- Balances an orbiting mixer head: 1.09 kg, with the crank's offset parts and a typical load of tubes, circling at 1.5 mm. Wanted: about 1,630 g mm about the motor's axis, on the side away from the throw.
- It sits on a crank's spigot, whose axis is 1.5 off the motor's toward the throw. The spigot is 14 across and 11.5 long, with a flat 5 from its axis on the throw's side. The seat below it is 18.8 across.
- An M5 screw in the spigot's end clamps it through a washer 25 across.
- A hub with an opening of radius 32.8 about the spigot's axis must lift off over it.
- Up to 2,000 rpm, started and stopped many times a day.
- Number a year: 2,000.

Within a radius of 32.8, dense material on one side only gives the most balance for its height. A half disc of steel plate, radius 32 and 12 mm thick, does it. In aluminium it would have to be 35 mm thick. The outline is flat, so it is laser cut from S235, with no machining.

Half disc and eye weigh 166 g. Their centre of mass lies 9.8 mm from the motor's axis, and 166 x 9.8 = 1,630 g mm.

The eye of radius 14 closes the plate round the spigot on the light side. The hole is a D, 14.4 mm across with its flat at 5.2 mm, so the weight can only go on facing away from the throw and cannot slip round. At 14.4 mm it is also wider than the plate is thick, which a laser cuts cleanly. The plate stands 0.5 mm above the spigot's end, so the washer clamps it. Corners have a radius of 3 mm.

The model, in CadQuery:

```python
"""Counterweight."""

import cadquery as cq

SPIGOT_D = 14
SPIGOT_FLAT = 5
WEIGHT_T = 12
WEIGHT_R = 32
WEIGHT_EYE_R = 14

weight = (
    cq.Workplane("XY")
    .moveTo(0, -WEIGHT_R)
    .threePointArc((-WEIGHT_R, 0), (0, WEIGHT_R))
    .lineTo(0, WEIGHT_EYE_R)
    .threePointArc((WEIGHT_EYE_R, 0), (0, -WEIGHT_EYE_R))
    .close()
    .extrude(WEIGHT_T)
    .edges("|Z")
    .fillet(3)
)

spigot = (
    cq.Workplane("XY")
    .circle(SPIGOT_D / 2 + 0.2)
    .extrude(WEIGHT_T)
    .cut(
        cq.Workplane("XY", origin=(SPIGOT_FLAT + 0.2, 0, 0))
        .box(SPIGOT_D, SPIGOT_D + 2, WEIGHT_T, centered=(False, True, False))
    )
)

result = weight.cut(spigot)
```
